Behind a servo motor's rear bearing we need a part that backs up the preload spring and gives the encoder a place to stand, 4,000 a year.

The datum is the end face of the bearing hub, rearward positive. The bearing is a 6004, 42 mm outside, in a seat open to the rear, and its outer ring ends at -3. Against it lies a wave washer, 35 to 41 mm across, which is to be 1.5 high when fitted and then pushes with 100 N.

The hub has six M3 threads, 6.5 deep, on a 54 mm circle: at 0° and 180° for this part alone, and at 80°, 100°, 260° and 280° for screws that also hold the encoder's sheet-metal feet. Those feet reach 30 mm from the axis and need a flat, true face. The shaft's 20 mm journal ends at -2; behind it a 9 mm stub turns inside the part, and from +2 it carries the encoder's hub, 12 mm across.

The load is only 100 N; what counts is that both faces are true, as one sets the preload and the other carries the encoder. I turn the cap from thick aluminium tube and drill it in a jig.

A spigot 1.5 long enters the bearing seat. With the ring 3 mm down, that leaves the washer its 1.5. The spigot is 41.92 across, so it slides into the 42 mm seat, and with the 35 mm bore its end covers the whole width of the washer. The bore also keeps well clear of the shaft.

The flange is 62 mm across, which carries the feet out to their ends, and 2.5 thick, which leaves an M3 x 8 screw more than 5 mm of thread. All six holes are 3.4. The two screws of its own hold the cap and the preload before the encoder is fitted.

The part in CadQuery (millimetres):

```python
"""Bearing cap."""

from math import cos, radians, sin
import cadquery as cq

X_SHIELD = 163
CLEAR = {2: 2.4, 3: 3.4, 4: 4.5, 5: 5.5, 8: 9}
REAR_HUB_END = 55
REAR_OD = 42
REAR_W = 12
X_REAR = 203
WAVE_H = 1.5
RETAINER_OD, RETAINER_ID, RETAINER_T, RETAINER_PCD = 62, 35, 2.5, 54  # bearing cap
X_RETAINER = X_SHIELD + REAR_HUB_END
RETAINER_SPIGOT = X_RETAINER - X_REAR - REAR_W - WAVE_H
FOOT_SPREAD = 10


def polar(r, angle):
    return r * cos(radians(angle)), r * sin(radians(angle))


def circle_of(pcd, count, start=0):
    return [polar(pcd / 2, start + k * 360 / count) for k in range(count)]


BEARING_CAP_HOLES = circle_of(RETAINER_PCD, 2)
FOOT_HOLES = circle_of(RETAINER_PCD, 2, 90 - FOOT_SPREAD) + circle_of(RETAINER_PCD, 2, 90 + FOOT_SPREAD)
RETAINER_HOLES = BEARING_CAP_HOLES + FOOT_HOLES
RETAINER_SPIGOT_D = REAR_OD - 0.08

spigot_r = RETAINER_SPIGOT_D / 2
cap = (
    cq.Workplane("XZ")
    .polyline([
        (RETAINER_ID / 2, -RETAINER_SPIGOT),
        (spigot_r - 0.3, -RETAINER_SPIGOT),
        (spigot_r, 0.3 - RETAINER_SPIGOT),
        (spigot_r, 0),
        (RETAINER_OD / 2, 0),
        (RETAINER_OD / 2, RETAINER_T),
        (RETAINER_ID / 2, RETAINER_T),
    ])
    .close()
    .revolve(360, (0, 0, 0), (0, 1, 0))
    .faces(">Z")
    .workplane(origin=(0, 0, RETAINER_T))
    .pushPoints(RETAINER_HOLES)
    .hole(CLEAR[3])
)

result = cap
```
